- Turns the corner between a robot's elbow joint and its forearm. Power and bus wires run through it.
- Datum: the point where the two axes cross at 90°. The elbow's mating face is 56.7 mm from it, the forearm's 67.5 mm.
- Split V-clamps hold both sides, on lips with 15° flanks and necks 7.5 mm long in all.
- Elbow side: pilot 62 mm, dowel 5 mm at 37 mm radius, neck 86 mm, lip 93 mm, clamp 116 mm across.
- Forearm side: pilot 46 mm, dowel 5 mm at 27.5 mm radius, neck 63 mm, lip 70 mm, clamp 93 mm across.
- The neighbours bring the spigots. Both dowels lie in the plane of the two axes, each on the side toward the other port.
- Bending moment up to 182 N m, reversing: the torque at which the elbow's brake clutch slips. The shoulder lifts this part, so low mass matters.
- 4,000 a year, in workshops with dust and splashes.

Inside, this bend is far wider than the bores that lead into it, so a cutter can't hollow it out. It is cast in A356 in a steel die round a sand core, and only the two ports are machined.

The outside sweeps from 116 mm at the elbow to 94 mm at the forearm, to match the clamps. The shell is 4 mm thick. That would be too thin at the ends, where each clamp's neck pushes and pulls on a flat ring of wall, so the end walls are 8 mm.

The smaller neck has a section modulus of 17,600 mm³, so plain bending gives only 182,000 / 17,600 = 10.3 MPa. The corner at its foot is worse, as the load turns there into the end wall. Both necks therefore get a 1 mm root radius. The first castings should be X-rayed, since the thick port rings freeze after the thin shell.

The part in build123d (millimetres):

```python
"""Elbow counterpart."""

import functools
import math
from dataclasses import dataclass
from build123d import *

WRIST_OFFSET = 174.2
WRIST_STEP = 119.9
EDGE, LEAD = 0.3, 0.5  # broken edges, lead-in chamfers
CABLE_TUBE_WALL = 2
TUBE_BEARING_WIDE = 4
STOCK = 1.5  # machining stock of the castings
NECK, LIP_HIGH, LIP_ROOT, FLANK = 7.5, 3.5, 4.5, math.tan(math.radians(15))  # neck and lip of a clamped connection
NECK_ROOT, PORT_WALL = 1, 8  # the radius at the foot of a neck, and the cast end wall that carries the neck
DOWEL = 5
DOWEL_DEEP = 6
CLAMP_DRAW = 1  # it takes up 0.54 of width; each flank is gauged over balls to 0.05 either way, so the four stray 0.2 together
SOCKET_R = 37.5
SOCKET_SEAT_R = 43
SOCKET_LONG = 11
FLANGE_WEB = 11
WEAR_COLLAR = 1.5
SEAL_WIDE = 4
BEARING_WIDE = 7
PLATE_THICK = 14
PLATE_PILOT = 1.5
PLATE_FLOOR = 9
SHIM = 1
STAR_THICK = 2
POST_LOW = 12
RING_HIGH = 4.5
PLUGS = {"J1": (-15, 0), "J2": (21, -7), "J3": (0, -13), "J4": (22.5, -16), "J5": (21, 4.5), "J6": (20, 17)}  # on the smallest drive board
LARGE_PLUGS = {**PLUGS, "J6": (22, -24)}


@dataclass(eq=False)
class Coupling:
    """A connection that a split V-clamp draws together."""
    neck_r: float
    pilot_r: float
    dowel_r: float

    def __post_init__(self):
        self.lip_r = self.neck_r + LIP_HIGH
        self.screw_r = self.lip_r + CLAMP_DRAW + 5
        self.clamp_r = self.screw_r + 5.5


LARGE, MEDIUM, SMALL = Coupling(58, 43, 51), Coupling(43, 31, 37), Coupling(31.5, 23, 27.5)


@dataclass(eq=False)
class JointSize:
    """A joint module. Its z runs from the output to the cap, its x out of the side port."""
    name: str
    r: float  # barrel
    wall: float
    boss_r: float  # side port
    blend: float
    out: float  # output's mating face
    port: float  # side port's mating face
    rim: float  # cap seam, on the axis
    slant: float
    top: float  # of the cap
    coupling: Coupling | None
    gear: int  # strain wave size
    gear_torque: tuple  # the mean and the repeated peak that it bears
    gear_r: float
    pitch_r: float
    spline_r: float
    spline_wide: float
    roller_wide: float
    brim: float
    screw: int
    outer_circle_r: float
    inner_circle_r: float
    flange_thick: float
    flange_screw: int
    gear_grams: int
    stator_r: float
    stack: float
    winding: float
    gap_r: float
    slots: tuple  # and poles
    rotor_bore_r: float
    hub_r: float | None  # bore of the larger rotors' aluminium hub
    motor_grams: tuple
    motor_torque: float
    journal_r: float
    nose_r: float
    shaft_bore_r: float
    seal_r: float
    nose_seal: tuple  # shaft radius, seat radius, width
    tube_r: float
    tube_end_r: float
    shim_r: float
    clutch_spring: tuple  # thickness, fitted height, newtons, free height
    bearing_spring: tuple  # thickness, fitted height, newtons
    circlip: tuple  # thickness, groove diameter
    pin_r: float
    post_r: float
    post_high: int
    bridge_y: float | None  # of the heat bridge
    spread: float  # of the board's layout
    amps: int  # in a motor phase at rated torque
    rated: int
    peak: int
    speed: int

    def __post_init__(self):
        self.bore_r = self.r - self.wall
        self.skirt = -self.out + (NECK if self.coupling else 0)
        self.mouth = self.skirt + WEAR_COLLAR
        self.boss_face = self.port - (NECK if self.coupling else SOCKET_LONG)
        self.boss_inside = self.boss_face - (PORT_WALL if self.coupling else self.wall)
        self.port_bore_r = self.coupling.pilot_r if self.coupling else SOCKET_R
        self.spline_z = -self.out + self.flange_thick
        self.head_z = self.spline_z - self.screw - 3
        self.roller_z = self.spline_z + self.spline_wide
        self.seat = self.roller_z + self.roller_wide + self.brim
        self.web = 2 * self.screw
        self.gear_screw = round(self.roller_wide + self.brim + self.web)
        self.bearing_r = self.journal_r + 6
        self.front_bearing = self.seat + SEAL_WIDE + 1
        self.hub_top = self.front_bearing + BEARING_WIDE
        self.stack_z = max(self.hub_top + 4.5, self.seat + self.web + self.winding + 1.5)
        self.plate_z = self.stack_z + self.stack + self.winding + PLATE_PILOT + 1
        self.rear_bearing = self.plate_z - PLATE_PILOT
        self.plate_screw_r = self.stator_r + 4.5
        self.brake_z = self.plate_z + PLATE_FLOOR
        self.circlip_z = self.brake_z + 2 * SHIM + STAR_THICK + self.clutch_spring[1]
        self.plate_top = self.plate_z + PLATE_THICK
        self.shaft_end = self.plate_top + 6
        self.nose_z = self.spline_z + 1
        self.nose_pocket = self.spline_z - self.nose_seal[2]
        self.nose_tip = self.nose_pocket + 0.5
        self.nose_shoulder = self.roller_z + 5
        self.board_z = self.plate_top + POST_LOW
        self.tube_end = self.shaft_end + RING_HIGH
        self.tube_bore_r = self.tube_r - CABLE_TUBE_WALL
        self.tube_bearing_r = self.shaft_bore_r + 1
        self.tube_bearing = self.shaft_end - TUBE_BEARING_WIDE
        self.tube_start = self.spline_z - FLANGE_WEB + 1.5
        self.plate_r = self.post_r + 5
        self.board_r = self.post_r + 4.5
        self.board_flat, self.board_ear = math.ceil(27 * self.spread), round(12 * self.spread)
        self.plugs = {ref: (x * self.spread, y * self.spread) for ref, (x, y) in (LARGE_PLUGS if self.bridge_y else PLUGS).items()}
        self.brake_side = -1 if self.bridge_y else 1
        self.post_top = self.plate_top + self.post_high


SIZE_4 = JointSize("Size 4", r=75, wall=4, boss_r=73.5, blend=12, out=90, port=90, rim=58, slant=18, top=94, coupling=LARGE,
                   gear=32, gear_torque=(281, 433), gear_r=71, pitch_r=40.5, spline_r=55, spline_wide=14, roller_wide=26, brim=4,
                   screw=5, outer_circle_r=66, inner_circle_r=50, flange_thick=14, flange_screw=30, gear_grams=2940,
                   stator_r=57.5, stack=25, winding=6.5, gap_r=43.5, slots=(24, 28), rotor_bore_r=36, hub_r=18, motor_grams=(549, 370, 367), motor_torque=4.3,
                   journal_r=15, nose_r=12.5, shaft_bore_r=9.5, seal_r=18.5, nose_seal=(11, 14, 4), tube_r=8, tube_end_r=7.5,
                   shim_r=17.5, clutch_spring=(0.8, 1.1, 890, 1.9), bearing_spring=(0.5, 2, 75), circlip=(1.2, 23.9),
                   pin_r=33, post_r=61, post_high=45, bridge_y=33, spread=1.5, amps=15, rated=280, peak=330, speed=120)
SIZE_3 = JointSize("Size 3", r=59, wall=4, boss_r=58, blend=10, out=69, port=73, rim=46, slant=18, top=79, coupling=MEDIUM,
                   gear=25, gear_torque=(140, 204), gear_r=55, pitch_r=32, spline_r=42.5, spline_wide=10, roller_wide=19, brim=3,
                   screw=4, outer_circle_r=51, inner_circle_r=38.5, flange_thick=13, flange_screw=25, gear_grams=1310,
                   stator_r=42.5, stack=23, winding=5.5, gap_r=31.5, slots=(18, 20), rotor_bore_r=25.5, hub_r=15.5, motor_grams=(291, 170, 191), motor_torque=2.4,
                   journal_r=12.5, nose_r=10, shaft_bore_r=8, seal_r=16, nose_seal=(9, 12, 4), tube_r=7, tube_end_r=6,
                   shim_r=14, clutch_spring=(0.6, 0.9, 500, 1.5), bearing_spring=(0.4, 1.8, 60), circlip=(1.2, 19),
                   pin_r=28, post_r=46, post_high=30, bridge_y=24, spread=1.25, amps=12, rated=140, peak=150, speed=180)
SHOULDER_OFFSET = SIZE_4.port + SIZE_4.out
ELBOW_OFFSET = SHOULDER_OFFSET - WRIST_OFFSET + WRIST_STEP  # between the planes of upper arm and forearm
BEND_X, BEND_Z, BEND_WALL = 60, ELBOW_OFFSET - SIZE_3.out - NECK, 4  # the counterpart sweeps about this corner
BEND_R, BEND_END = (SIZE_3.boss_r, 47), PORT_WALL
UP = (Align.CENTER, Align.CENTER, Align.MIN)
FLIP = Rot(180, 0, 0)


def chamfered(corners):
    """A closed outline of (r, z); a third number chamfers that corner."""
    points = []
    for before, corner, after in zip(corners[-1:] + corners[:-1], corners, corners[1:] + corners[:1]):
        if len(corner) == 2:
            points.append(corner)
            continue
        for other in before, after:
            share = corner[2] / math.dist(corner[:2], other[:2])
            points.append((corner[0] + share * (other[0] - corner[0]), corner[1] + share * (other[1] - corner[1])))
    return points


def section(corners, place=Location()):
    """The half section of a round piece, ready to revolve about the z of its place."""
    with BuildSketch(Plane.XZ) as sketch:
        with BuildLine():
            Polyline(chamfered(corners), close=True)
        make_face()
    return place * sketch.sketch


def band(inner, outer, low, high):
    return [(inner, low), (outer, low), (outer, high), (inner, high)]


def lip(c, face=0):
    """From a clamped connection's mating face over its lip to the end of its neck."""
    return [(c.lip_r, face, EDGE), (c.lip_r, face + LIP_ROOT - LIP_HIGH * FLANK), (c.neck_r, face + LIP_ROOT), (c.neck_r, face + NECK)]


def neck_root(piece, c, place=Location()):
    """The edge where a clamped connection's neck meets the shoulder behind it."""
    return piece.edges().sort_by_distance((place * Pos(0, c.neck_r, NECK)).position)[0]


def port_outside(c, boss_r):
    """The turned outside of a port, from its mating face to the shoulder of its boss."""
    if c:
        return [*lip(c), (boss_r, NECK)]
    return [(SOCKET_SEAT_R, 0, EDGE), (SOCKET_SEAT_R, SOCKET_LONG), (boss_r, SOCKET_LONG)]


def port_stock(c, boss_r):
    """A port's end as cast."""
    r, long = (c.lip_r + STOCK, NECK) if c else (boss_r, SOCKET_LONG)
    shoulder = [(r, long - STOCK), (boss_r - 0.2, long - STOCK), (boss_r - 0.2, long)] if c else [(r, long)]
    return [(0, -STOCK), (r, -STOCK), *shoulder, (0, long)]


def port_cut(c, boss_r):
    """What the lathe takes off a port."""
    bore, outside = c.pilot_r if c else SOCKET_R, port_outside(c, boss_r)
    deep = outside[-1][1] + 5.5
    return [(0, deep), (bore, deep), (bore, 0, LEAD), *outside, (boss_r, -10), (0, -10)]


COUNTERPART_PORTS = (MEDIUM, Pos(0, 0, BEND_Z + NECK) * FLIP, Axis.Z), (SMALL, Pos(BEND_X + NECK, 0, 0) * Rot(0, -90, 0), Axis.X)


@functools.cache
def counterpart_bend(wall=0):
    """A quarter bend that narrows from the elbow to the forearm."""
    with BuildPart() as bend:
        for angle in range(0, 91, 15):
            share = math.sin(math.radians(angle)) ** 2
            with BuildSketch(Pos(BEND_X, 0, BEND_Z) * Rot(0, -angle, 0) * Pos(-BEND_X + (BEND_X - BEND_Z) * share, 0, 0)):
                Circle(BEND_R[0] + (BEND_R[1] - BEND_R[0]) * share - wall)
        loft()
    return bend.part


def counterpart_skin():
    with BuildPart() as skin:
        add(counterpart_bend())
        for (c, place, axis), r in zip(COUNTERPART_PORTS, BEND_R):
            revolve(section(port_stock(c, r), place), axis)
    return skin.part


def counterpart_room():
    with BuildPart() as room:
        add(counterpart_bend(BEND_WALL))
        split(bisect_by=Plane.XY.offset(BEND_Z - BEND_END), keep=Keep.BOTTOM)
        split(bisect_by=Plane.YZ.offset(BEND_X - BEND_END), keep=Keep.BOTTOM)
        for c, place, axis in COUNTERPART_PORTS:
            revolve(section(band(0, c.pilot_r - STOCK, -10, NECK + BEND_END + 1), place), axis)
    return room.part


with BuildPart() as counterpart:
    add(counterpart_skin())
    add(counterpart_room(), mode=Mode.SUBTRACT)
    for (c, place, axis), r in zip(COUNTERPART_PORTS, BEND_R):
        revolve(section(port_cut(c, r + 1), place), axis, mode=Mode.SUBTRACT)
        fillet(neck_root(counterpart, c, place), NECK_ROOT)
        with Locations(place * Pos(c.dowel_r, 0, 0)):
            Cylinder(DOWEL / 2, DOWEL_DEEP, align=UP, mode=Mode.SUBTRACT)

result = counterpart.part
```
